A tracked robot has one roller on each side that lifts the upper run of its track. This fixed axle carries it, standing out from the hull wall.

From the wall's outer face, outward:
- lip seal for a 30 mm shaft at 38–45 mm;
- 6205 bearing (25 × 52 × 15) at 45–60 mm;
- 6204 bearing (20 × 47 × 14) at 143–157 mm.

The roller comes on from outside with both bearings and the seal in it. Between the bearings its bore narrows to 30 mm. A washer 30 mm across must clamp the outer bearing's inner ring. The wall is 8 mm thick and has a 16.5 mm hole on the axis, open from inside.

In hard reverse the track presses down with 0.9 kN, midway along the roller at 102 mm. The place is wet and gritty. Yearly need: 120.

Because the roller slides on from outside, the diameters must fall all the way out: 38 mm at the root, 30 under the seal, 25 for the first bearing, 24.5 between the bearings and 20 for the last. The 24.5 mm stretch lets the larger bearing pass freely and clears the roller's 30 mm bore.

The axle ends 0.5 mm short of the outer bearing's face, so the washer presses on the ring and not on the axle. An M10 thread, 23 mm deep, takes its screw.

At the root an M16 thread, 33 mm deep, pulls the 38 mm face against the wall. The load makes 92 N m there. The highest bending stress is at the step to 25 mm: 0.9 kN × 57.5 mm over 1,534 mm³ gives 34 MPa.

Plain C45 is ample for the load, but too soft for the seal: grit under the lip would groove it. So the 30 mm land is induction-hardened to 55 HRC, then ground without lead. It is blackened against rust, which helps only while oiled, so the bare root is greased at fitting. Both bearing seats are turned in one chucking, so that the roller runs true.

Only the outer bearing's inner ring meets a shoulder. With a second one at 45 mm, the two would stand 98 mm apart, just as the bearings do in the roller, which leaves nothing for tolerances or for the aluminium roller's growth in heat: the end screw could clamp the bearings through their balls. So the step from 30 to 25 mm stands at 44.5 mm, and the inner bearing's ring has 0.5 mm to float. Over the 83 mm between the bearings, 100 K of heat makes the roller outgrow the axle by 0.1 mm, which leaves 0.4 mm for tolerances. The seal's lips run nearer the wall than the step, on the full 30 mm.

The model, in build123d:

```python
"""Roller axle. z runs outward from the robot's middle; the wall's outer face is at z = 218."""

from math import radians, tan
from build123d import *

BEARINGS = {"7002": (15, 32, 9), "6005": (25, 47, 12), "6008": (40, 68, 15), "6204": (20, 47, 14), "6205": (25, 52, 15), "6804": (20, 32, 7), "71816": (80, 100, 10), "S08008X": (80, 96, 8)}
EDGE = 0.5  # lead-in on turned edges
HULL_X = 218
SPOOL_SEAL = 30  # this land is induction-hardened to 55 HRC and ground without lead
STUB_BEARINGS = (263, 361)  # the two bearings' faces toward the wall
RING_FLOAT = 0.5  # between the inner bearing's ring and the step behind it
MIDDLE = [(0, 0)]


def outline(points):
    """A face through corners (x, y); a third number rounds the corner, or chamfers it if negative."""
    spots, ends, edges = [Vector(p[:2]) for p in points], [], []
    for k, (p, here) in enumerate(zip(points, spots)):
        back, on = (spots[k - 1] - here).normalized(), (spots[(k + 1) % len(spots)] - here).normalized()
        size = p[2] if len(p) > 2 else 0
        cut = size / tan(radians(back.get_angle(on) / 2)) if size > 0 else -size
        ends.append((here + back * cut, here + on * cut, size, -back))
    for (a, b, size, way), following in zip(ends, ends[1:] + ends[:1]):
        if size:
            edges.append(Edge.make_tangent_arc(a, way, b) if size > 0 else Edge.make_line(a, b))
        if (following[0] - b).length > 1e-6:
            edges.append(Edge.make_line(b, following[0]))
    return Face(Wire(edges))


def boss(d, z0, z1, at=MIDDLE, on=Plane.XY, mode=Mode.ADD):
    with Locations(*[on.location * Pos(x, y, (z0 + z1) / 2) for x, y in at]):
        Cylinder(d / 2, abs(z1 - z0), mode=mode)


def drill(d, z0, z1, at=MIDDLE, on=Plane.XY):
    boss(d, z0, z1, at, on, Mode.SUBTRACT)


def turn(*profile, edge=EDGE, on=Plane.XY, mode=Mode.ADD):
    """Revolves corners (diameter, z) about the plane's normal, and breaks the square outside edges."""
    points = [(p[0] / 2, *p[1:]) for p in profile]
    spots = [Vector(p[:2]) for p in points]
    hand = sum(a.cross(b).Z for a, b in zip(spots, spots[1:] + spots[:1]))
    for k, here in enumerate(spots):
        a, b = here - spots[k - 1], spots[(k + 1) % len(spots)] - here
        if len(points[k]) == 2 and here.X and abs(a.dot(b)) < 1e-6 and a.cross(b).Z * hand > 0 and min(a.length, b.length) > 2.2 * edge:
            points[k] += (-edge,)
    revolve(outline(points).moved(on.location * Plane.XZ.location), Axis(on.origin, on.z_dir), mode=mode)


def steps(z, *lengths):
    """The corners of a stepped shaft or bore that starts at z: (diameter, where it ends), ..."""
    found = []
    for d, end in lengths:
        found, z = found + [(d, z), (d, end)], end
    return found


def shaft(z, *outside, bore=(), edge=EDGE, on=Plane.XY):
    """A stepped round body from z up, solid or with a stepped bore."""
    end = outside[-1][1]
    inside = bore if isinstance(bore, list) else [(bore or 0, end)]
    turn(*steps(z, *outside), *steps(z, *inside)[::-1], edge=edge, on=on)


def stub_axle(*root):
    end = STUB_BEARINGS[1] + BEARINGS["6204"][2] - 0.5
    with BuildPart() as axle:
        shaft(HULL_X, *root, (SPOOL_SEAL, STUB_BEARINGS[0] - RING_FLOAT), (25, STUB_BEARINGS[0] + 17), (24.5, STUB_BEARINGS[1]), (20, end))
        drill(10, end - 23, end)
    return axle.part


with BuildPart() as axle:
    add(stub_axle((38, 250)))
    drill(16, HULL_X, HULL_X + 33)

result = axle.part
```
